A cover is needed for the bolted hub of a bicycle cradle, 40,000 a year, to go on and come off by hand over a round steel plate 66 mm across and 4 mm thick, from whose lower edge a 26 mm wide tongue leaves. Measured forward from the plate's back face, the parts inside reach 29.6 mm at the centre and 27.5 mm at a radius of 31.1 mm; two flat wire arms, 36 mm high with 38 mm high ends, leave to left and right between 5.5 and 23 mm and tilt by 10 degrees each way. A 5 mm hex key must reach one bolt at the centre and one 25 mm below it with the cover on, and the cover carries no load but is the part that people see.

A visible cover that snaps calls for a stiff, good-looking plastic, so I mould it in ABS with a wall near 2.2 mm. It is 70 mm across and its face is 33 mm ahead of the plate's back, with a 6.5 mm rounded edge.

A ledge inside rests on the plate's front, and a bead 0.5 mm high catches behind its rim. The bead has a ramp each way, about 20 degrees for pushing on and 40 for pulling off, so it also strips from the mould without a slide.

Notches 50 mm high let the arms out and leave room for their tilt; another, 27 mm wide, passes the tongue. The bead then remains as one long arc at the top and two short ones below. Two 6.5 mm holes pass the key, which measures 5.8 mm over its corners.

CAD program (CadQuery, mm):

```python
"""Hub cap."""

import cadquery as cq

DISC_D = 66
DISC_T = 4
TONGUE_W = 26
ANGLE_BOLT = 25
TILT_T = 2.5
SPACER_WEB = 1.5
CAP_D, CAP_FRONT, CAP_BACK, CAP_R, KEYHOLE_D = 70, 33, -3.5, 6.5, 6.5
CAP_WALL, CAP_BEAD, CAP_NOTCH = 2.2, 0.5, 50
RAIL_D = 7
STOP_D = 9
ARM_Z = DISC_T + TILT_T
SPACER_Z = ARM_Z + RAIL_D + SPACER_WEB / 2


def cap_outside():
    return (
        cq.Workplane("XZ")
        .polyline([(0, CAP_BACK), (CAP_D / 2, CAP_BACK), (CAP_D / 2 - 0.6, CAP_FRONT), (0, CAP_FRONT)])
        .close()
        .revolve(360, (0, 0, 0), (0, 1, 0))
        .edges(">Z")
        .fillet(CAP_R)
    )


r, inside, top = DISC_D / 2, CAP_D / 2 - 0.5 - CAP_WALL, CAP_FRONT - CAP_WALL

# a ledge and a bead hold the cradle plate's rim; the bead has a ramp each way
hollow = (
    cq.Workplane("XZ")
    .polyline([(0, CAP_BACK), (r + 0.3, CAP_BACK), (r - CAP_BEAD + 0.05, -1.4), (r - CAP_BEAD, -0.9), (r + 0.15, -0.1),
               (r + 0.1, DISC_T), (inside + 0.15, DISC_T), (inside - 0.3, top), (0, top)])
    .close()
    .revolve(360, (0, 0, 0), (0, 1, 0))
    .edges(">Z")
    .fillet(CAP_R - CAP_WALL)
)

# notches for the arms
notches = (
    cq.Workplane("XY", origin=(0, 0, CAP_BACK))
    .rect(2 * CAP_D, CAP_NOTCH)
    .extrude(SPACER_Z + (SPACER_WEB + RAIL_D + STOP_D) / 2 + 0.5 - CAP_BACK, taper=1)
)
tongue_notch = (
    cq.Workplane("XY", origin=(0, -CAP_D / 2, CAP_BACK))
    .rect(TONGUE_W + 1, CAP_D)
    .extrude(DISC_T + 0.5 - CAP_BACK, taper=1)
)
keyholes = (
    cq.Workplane("XY")
    .pushPoints([(0, 0), (0, -ANGLE_BOLT)])
    .circle(KEYHOLE_D / 2)
    .extrude(CAP_FRONT + 1)
)

result = cap_outside().cut(hollow).cut(notches).cut(tongue_notch).cut(keyholes)
```
